Coolant mist must stay out of an electrical drawer where its steel front closes against the plinth's rear wall. The opening in the wall is 644 by 204 mm, and the front covers 700 by 236 mm about the same centre. When closed, the front stands 2 mm off the wall. Six M6 screws pull it shut: four at 336 mm to the sides and 82 mm up and down, and two on the vertical centre line at 110 mm up and down. The drawer is opened only for service. 120 are needed a year.

The joint is 2 mm wide, long and rarely opened, so a flat ring of closed-cell sponge suits it, of nitrile rubber with PVC, which withstands the oil in coolant. At 3 mm thick it is squeezed by a third, as long as the gap is kept at 2 mm. That takes up the waviness of painted sheet without asking much of six screws.

The ring uses all the land there is, from the opening to the edge of the front: 28 mm at the sides and 16 mm above and below. Its six holes are 10 mm wide, for a sleeve round each screw. The tightest place is at the two middle screws, where 3 mm of sponge remains on each side.

The sleeves keep the gap at 2 mm. A few hundred newtons at each screw squeeze the sponge by a third, but an M6 drawn tight pulls with several thousand, so without them the sponge would be crushed and stay flat. Each is of steel, 10 mm outside, 6.4 mm inside and 2 mm long, and is glued to the wall. They are ordered with the ring, six to each. Holes of 6.6 mm would pass the screws and leave 4.7 mm of sponge beside the middle ones, but have no room for a sleeve.

At 120 a year a cutting die would not pay, so a knife plotter cuts the ring from sheet. A laser would drive hydrogen chloride out of the PVC. The ring is one piece, with no butt joint for mist to find.

The part in build123d (millimetres):

```python
"""Drawer gasket."""

import math
from build123d import *

FLOOR_Z = 117
FLOOR_T = 8
FLOOR_TOP = FLOOR_Z + FLOOR_T
DRAWER_WIDTH = 640
DRAWER_TOP = 329
DRAWER_OPENING = (DRAWER_WIDTH + 4, DRAWER_TOP - FLOOR_TOP)
DRAWER_FRONT = (DRAWER_OPENING[0] + 56, DRAWER_OPENING[1] + 32)
DRAWER_GASKET_T = 3
DRAWER_SLEEVE_D = 10  # steel sleeves round the screws, 2 long, stop the front before it crushes the sponge
X, Y, Z = Vector(1, 0, 0), Vector(0, 1, 0), Vector(0, 0, 1)
ON_BASE = (Align.CENTER, Align.CENTER, Align.MIN)
CENTRE = [(0, 0)]


def facing(origin, normal):
    """A work plane whose first axis is x, or y if it faces along x."""
    return Plane(origin=origin, x_dir=Y if abs(normal.X) > 0.5 else X, z_dir=normal)


def level(z, normal=Z):
    return facing((0, 0, z), normal)


def corners(width, length, x=0, y=0):
    return [(x + sx * width / 2, y + sy * length / 2) for sx in (-1, 1) for sy in (-1, 1)]


def spots(plane, points):
    return [plane.location * Pos(*point) for point in points]


def rod(plane, d, z0, z1, points=CENTRE, mode=Mode.ADD):
    with Locations(*spots(plane.offset(z0), points)):
        Cylinder(d / 2, z1 - z0, align=ON_BASE, mode=mode)


def holes(plane, points, d, depth):
    rod(plane, d, -depth, 0, points, Mode.SUBTRACT)


def path(points, inset=0.0, closed=True):
    """Lines and arcs through corners (u, v) or (u, v, radius), moved to their left by inset."""
    at, runs = [Vector(p[0], p[1]) for p in points], []
    for k, here in enumerate(at):
        before, after = (here - at[k - 1]), (at[(k + 1) % len(at)] - here)
        if not closed and k in (0, len(at) - 1):
            runs.append([here + Z.cross((after if k == 0 else before).normalized()) * inset])
            continue
        before, after = before.normalized(), after.normalized()
        turn = math.atan2(before.cross(after).Z, before.dot(after))
        left, side = Z.cross(before + after).normalized(), math.copysign(1, turn)
        tip = here + left * (inset / math.cos(turn / 2))
        r = points[k][2] - side * inset if len(points[k]) > 2 else 0
        reach, rise = r * math.tan(abs(turn) / 2), r / math.cos(turn / 2) - r
        runs.append([tip - before * reach, tip + left * (side * rise), tip + after * reach] if r > 0 else [tip])
    edges = []
    for k, run in enumerate(runs):
        if (closed or k) and (run[0] - runs[k - 1][-1]).length > 1e-4:
            edges.append(Edge.make_line(runs[k - 1][-1], run[0]))
        if len(run) == 3:
            edges.append(Edge.make_three_point_arc(*run))
    return edges


def outline(points, inset=0.0):
    """The face inside corners that run anticlockwise."""
    return Face(Wire(path(points, inset)))


def prism(plane, face, z0, z1, mode=Mode.ADD, taper=0):
    extrude(plane.offset(z0) * face, amount=abs(z1 - z0), dir=plane.z_dir * math.copysign(1, z1 - z0), mode=mode, taper=taper)


def oblong(width, length, radius=0, x=0, y=0):
    return [(x + sx * width / 2, y + sy * length / 2, radius)[: 3 if radius else 2] for sx, sy in ((-1, -1), (1, -1), (1, 1), (-1, 1))]


DRAWER_SCREWS = corners(DRAWER_FRONT[0] - 28, DRAWER_OPENING[1] - 40) + [(0, s * (DRAWER_OPENING[1] / 2 + 8)) for s in (-1, 1)]

with BuildPart() as gasket:
    prism(Plane.XY, outline(oblong(*DRAWER_FRONT, 6)), 0, DRAWER_GASKET_T)
    prism(Plane.XY, outline(oblong(*DRAWER_OPENING, 2)), 0, DRAWER_GASKET_T, Mode.SUBTRACT)
    holes(level(DRAWER_GASKET_T), DRAWER_SCREWS, DRAWER_SLEEVE_D, DRAWER_GASKET_T)

result = gasket.part
```
